A sewer crawler is let down a manhole on a rope. The rope's hook takes hold of this cross-piece between two hinged arms.

Requirements, measured from the middle of the piece:
- The arms are 4 mm plates with their inner faces at 69 mm to each side. Each has an eye of 12 mm diameter with two flats 10 mm apart.
- An M6 x 16 button-head screw with a washer of 18 mm diameter, 1.6 mm thick, holds each arm on.
- The hook pulls with 820 N, square to the piece, and may twist it.
- The load must stay in the middle, so that both arms share it.
- Hooks are up to 16 mm thick, with a throat of 20 mm or more.
- It is wet, dirty and handled with gloves.
- 150 a year.

With the hook in the middle, the bending moment is 820 N x 138 mm / 4 = 28 N m. A 16 mm bar of 316 stainless sees 70 MPa; a 12 mm one would see 167 MPa, close to yield. So it is turned from bar and polished.

Two 26 mm collars, 30 mm wide overall, form a vee, 14 mm wide at its floor and 24 mm at its mouth. Its flanks guide a hook toward the centre, where each arm takes 410 N.

A narrower vee, 8 mm at its floor and 18 mm at its mouth, wouldn't take every hook. One of round section would go over it with a 20 mm throat. A flat-cut one, 16 mm thick with square edges, would meet the flanks where they are 24 mm in diameter, 4 mm more than its throat may be. In this vee the bar is 18 mm in diameter at that hook's edges, which leaves 2 mm of room in the throat. The price is that an 8 mm hook can lie 3 mm off centre if it is flat-cut, and 5.3 mm if it is round, which shifts at most 32 N from one arm to the other.

The ends are spigots with two flats that fit the eyes with 0.15 mm of play. They carry the shear and the hook's twist, so the M6 screw in each end only clamps. Each spigot is 3.8 mm long, just under the plate's 4 mm, so that the washer closes on the arm and not on the spigot. The screw must not go in without it: its 10.5 mm head can't span the 12 mm eye.

The part in CadQuery (millimetres):

```python
"""Rope bar. The vee keeps the hook in the middle. The flatted spigots carry the load and the hook's twist, so that the screws only clamp."""

import cadquery as cq

SIDES = (1, -1)
THREAD_D, PITCH = 6, 1
LEAD_IN = 0.5
BAIL_X = 69
PLATE_T = 4
ROPE_BAR_D = 16
ROPE_SPIGOT = (12, 10)
ROPE_THREAD_L = 17
SPIGOT_PLAY = 0.15
HOOK_COLLAR_D, HOOK_GROOVE, HOOK_COLLARS_W = 26, (14, 24), 30  # the hook lies in a vee between two collars: its floor and its mouth, wide enough for a flat-cut 16 mm hook
END_PLAY = 0.2

(spigot, flats), end, flare = (size - SPIGOT_PLAY for size in ROPE_SPIGOT), BAIL_X + PLATE_T - END_PLAY, (HOOK_COLLAR_D - ROPE_BAR_D) / 2
flare_z = HOOK_COLLARS_W / 2 + flare
half = [(ROPE_BAR_D / 2, HOOK_GROOVE[0] / 2), (HOOK_COLLAR_D / 2, HOOK_GROOVE[1] / 2), (HOOK_COLLAR_D / 2, HOOK_COLLARS_W / 2), (ROPE_BAR_D / 2, flare_z),
        (ROPE_BAR_D / 2, BAIL_X), (spigot / 2, BAIL_X), (spigot / 2, end), (0, end)]

bar = (
    cq.Workplane("XZ")
    .polyline([(r, -z) for r, z in reversed(half)] + half)
    .close()
    .revolve(360, (0, 0, 0), (0, 1, 0))
)
bar = bar.edges().filter(lambda e: e.geomType() == "CIRCLE" and abs(abs(e.Center().z) - flare_z) < 0.01).fillet(4)
bar = bar.faces("<Z or >Z").edges().chamfer(LEAD_IN)

# Two flats on each spigot
for s in SIDES:
    bar = bar.cut(
        cq.Workplane("XY", origin=(0, 0, s * BAIL_X))
        .pushPoints([(0, flats), (0, -flats)])
        .rect(2 * flats, flats)
        .extrude(s * (end - BAIL_X))
    )

# Tapped holes; the tap drill goes two pitches further
for face in (">Z", "<Z"):
    bar = bar.faces(face).workplane(origin=(0, 0, 0)).hole(THREAD_D - PITCH, ROPE_THREAD_L + 2 * PITCH)
    bar = bar.faces(face).workplane(origin=(0, 0, 0)).hole(THREAD_D, ROPE_THREAD_L)

result = bar
```
